On the rear of a granite table a slide runs from left to right, and the operator should neither see it nor touch it through the window in front. Design the low wall that closes the window's bottom.

Datum: window's middle, table top, front face of the window's sheet. The window is 1160 mm wide. The slide's cover reaches 95 mm up; an arm passes over the wall at 109 mm. The nearest part of the carriage runs 40 mm behind the face.

Two columns, 40 mm wide, stand at x ±568, and their feet reach inwards to x ±491. Columns and feet begin 15 mm behind the face. The table has M5 threads at x 0, ±215 and ±430, 19 mm behind the face.

Someone may push against it with 150 N. 150 a year.

The wall has to hide 95 mm and stay under an arm at 109 mm, so I make it 96 mm high. That leaves 13 mm to the arm.

By itself, the wall misses part of its task: it shuts off the slide only up to 96 mm, and the window stays open from there to 425 mm. A standing operator sees the slide over it and can reach the carriage, and a finger on its edge can be crushed under the moving arm, where 25 mm would be needed. No wall that fits under the arm cures this. So I ask the canopy's designer for sheet-metal screens in front and at both sides, up to the canopy 825 mm above the table, the front one a door whose safety switch stops the drives.

The door can't stand on the table's front edge, 422 mm before the window's face, because the arm carries its syringe out to 440 mm. It stands under the canopy's front edge, at 610 mm. There it closes on the shelf before the table, 60 mm below the table top, so it is 1160 mm wide and 880 mm high. The side screens run back from it along the table's side edges to the window's sheet, and leave the emergency stops outside. That door would hide the monitor above the window, so I ask the tower's designer to move the monitor to the door's outer face.

Until screens, door and switch are fitted, the machine must not run. With the door open, the operator still sees the slide and can touch it, though at rest; whether that will do is for the lead engineer to decide.

It is one piece of 1.52 mm DC01, laser cut, folded twice and powder coated. The upright is 1159 mm wide, half a millimetre short of the window at each end. At the top, a 12 mm flange turns back. It stiffens the edge, gives hands no raw sheet, and stops 3 mm before the columns.

At the bottom, a 30 mm foot takes five M5 screws. It ends at x ±486, 5 mm before the column feet; the upright runs on past them.

If 150 N at the top spreads over 400 mm of width, the stress at the foot is 150 x 96 / (400 x 1.52² / 6) = 93 MPa. The top moves about 3 mm, and the carriage is 28 mm away.

CAD program (build123d, mm):

```python
"""Sill. Heights count from the floor, so the table top lies at z = 810; x and y start at the brief's datum."""

from build123d import *

UP = (0, 0, 1)
RIGHT = (1, 0, 0)
BACK = (0, 1, 0)
CUT = Mode.SUBTRACT


def grid(us, vs):
    return [(u, v) for u in us for v in vs]


def pair(half, middle=0):
    return (middle - half, middle + half)


def row(count, pitch, middle=0):
    return [middle + (k - (count - 1) / 2) * pitch for k in range(count)]


T = 1.52  # sheet of skins and covers; every bend has one thickness as its inner radius
K = 2 * T  # what a square bend takes from each leg
CLEAR = {3: 3.4, 4: 4.5, 5: 5.5, 6: 6.6, 8: 9, 12: 13.5}  # ISO 273
SLAB_TOP = 810
LEDGE = 25
WINDOW_HALF = 580
WINDOW_Z = (906, 1235)
SILL_FOOT, SILL_SCREWS = 486, grid(row(5, 215), [19])


def aim(point, way):
    """A place whose z points along way."""
    return Plane(point, z_dir=way).location


def on(axis, level, points):
    """Points of a face across that axis, in space."""
    return [{"x": (level, u, v), "y": (u, level, v), "z": (u, v, level)}[axis] for u, v in points]


def pins(d, points, way, length, mode=Mode.ADD):
    with Locations(*[aim(p, way) for p in points]):
        Cylinder(d / 2, length, align=(Align.CENTER, Align.CENTER, Align.MIN), mode=mode)


def holes(d, points, way, depth):
    pins(d, points, way, depth, CUT)


def outline(corners):
    """A sketch through corners (u, v) or (u, v, radius)."""
    with BuildSketch() as sketch:
        Polygon(*[c[:2] for c in corners], align=None)
        for u, v, radius in (c for c in corners if len(c) > 2 and c[2]):
            fillet(sketch.vertices().sort_by_distance((u, v, 0))[0], radius)
    return sketch.sketch


def prism(axis, sketch, span, mode=Mode.ADD):
    """Extrudes a sketch along an axis: of (y, z) along x, (x, z) along y, (x, y) along z."""
    low, high = sorted(span)
    plane, way = {"x": (Plane.YZ.offset(low), RIGHT), "y": (Plane.XZ.offset(-low), BACK), "z": (Plane.XY.offset(low), UP)}[axis]
    extrude(plane * sketch, amount=high - low, dir=way, mode=mode)


def fold(axis, line, span, t=T):
    """Folded sheet whose one face follows line, with the metal on its left. A corner's third size is its outer radius."""
    points = [Vector(*p[:2]) for p in line]
    ways = [(b - a).normalized() for a, b in zip(points, points[1:])]
    lefts = [Vector(-w.Y, w.X) for w in ways]
    near, far = [line[0]], [tuple(points[0] + lefts[0] * t)[:2]]
    for k in range(1, len(line) - 1):
        outer = line[k][2] if len(line[k]) > 2 else 2 * t
        radii = (outer, outer - t) if ways[k - 1].cross(ways[k]).Z > 0 else (outer - t, outer)
        mitre = points[k] + (lefts[k - 1] + lefts[k]) * (t / (1 + lefts[k - 1].dot(lefts[k])))
        near.append((*line[k][:2], radii[0]))
        far.append((mitre.X, mitre.Y, radii[1]))
    prism(axis, outline([*near, line[-1], tuple(points[-1] + lefts[-1] * t)[:2], *far[::-1]]), span)


with BuildPart() as sill:
    fold("x", [(12, WINDOW_Z[0]), (0, WINDOW_Z[0]), (0, SLAB_TOP + K)], pair(WINDOW_HALF - 0.5))
    fold("x", [(0, SLAB_TOP + LEDGE), (0, SLAB_TOP), (30, SLAB_TOP)], pair(SILL_FOOT))
    holes(CLEAR[5] + 1, on("z", SLAB_TOP, SILL_SCREWS), UP, T)

result = sill.part
```
